We need 400 drive shafts a year for the gantry of a laser cutter. Each takes half a stepper motor's torque, 0.2 N m, to a belt pulley at the machine's side, at up to 450 rpm and in both directions.

Distances are from the shaft's inner end, which lies in the middle of a flexible coupling. The coupling's hub has an 8 mm bore and clamps from 4.5 to 12.5 mm. A 688 ball bearing, 8 mm bore, sits at 479 to 484. The pulley follows, also with an 8 mm bore: its belt runs at 499, and one M4 set screw presses on the shaft at 490.5. Nothing may reach beyond 510. The belt pulls sideways with 100 N.

Twist shows up directly as error in the cut, so keep it below 0.05 mm at the belt, whose working radius is 6.4 mm.

All three neighbours have an 8 mm bore, so the question is whether a plain 8 mm shaft is stiff enough. Over 478 mm, 0.2 N m twists steel of that size by 0.003 rad, which is 0.02 mm at the belt. The belt's 100 N, 17.5 mm outside the bearing's middle, bends it to 35 MPa. Both are fine, so no steps are needed.

It is C45 bright bar, cut to 505 mm, with 0.4 mm chamfers that help it into the bores, then centreless ground to h6 over its whole length. Bearing and coupling need that fit, and grinding a plain bar right through is cheap.

The set screw gets a flat 0.5 mm deep, so that it can't slip round or raise a burr that jams the pulley. The flat is 18 mm long and starts at 487, so the bearing sits on full round metal 3 mm away. The other end has the same flat: the shaft can go in either way round, and the coupling still clamps on the rest of the circle.

The part in FreeCAD (millimetres):

```python
"""Y shaft."""

import FreeCAD as App
import Part
from FreeCAD import Vector

LEAD_IN = 0.4
FLAT_DEPTH = 0.5
SHAFT_FLAT = 18
Y_SHAFT = 505
SHAFT_D = 8


def shaft_flat(d, span):
    """A flat for a set screw, on the X side of a shaft along z."""
    start = d / 2 - FLAT_DEPTH
    return Part.makeBox(d - start, d, span[1] - span[0], Vector(start, -d / 2, span[0]))


def make_y_shaft():
    """Ground to h6, and alike at both ends."""
    shaft = Part.makeCylinder(SHAFT_D / 2, Y_SHAFT)
    ends = [e for e in shaft.Edges if isinstance(e.Curve, Part.Circle)]
    shaft = shaft.makeChamfer(LEAD_IN, ends)
    flats = [
        shaft_flat(SHAFT_D, span)
        for span in ((0, SHAFT_FLAT), (Y_SHAFT - SHAFT_FLAT, Y_SHAFT))
    ]
    return shaft.cut(flats).removeSplitter()


result = make_y_shaft()
Part.show(result)
```
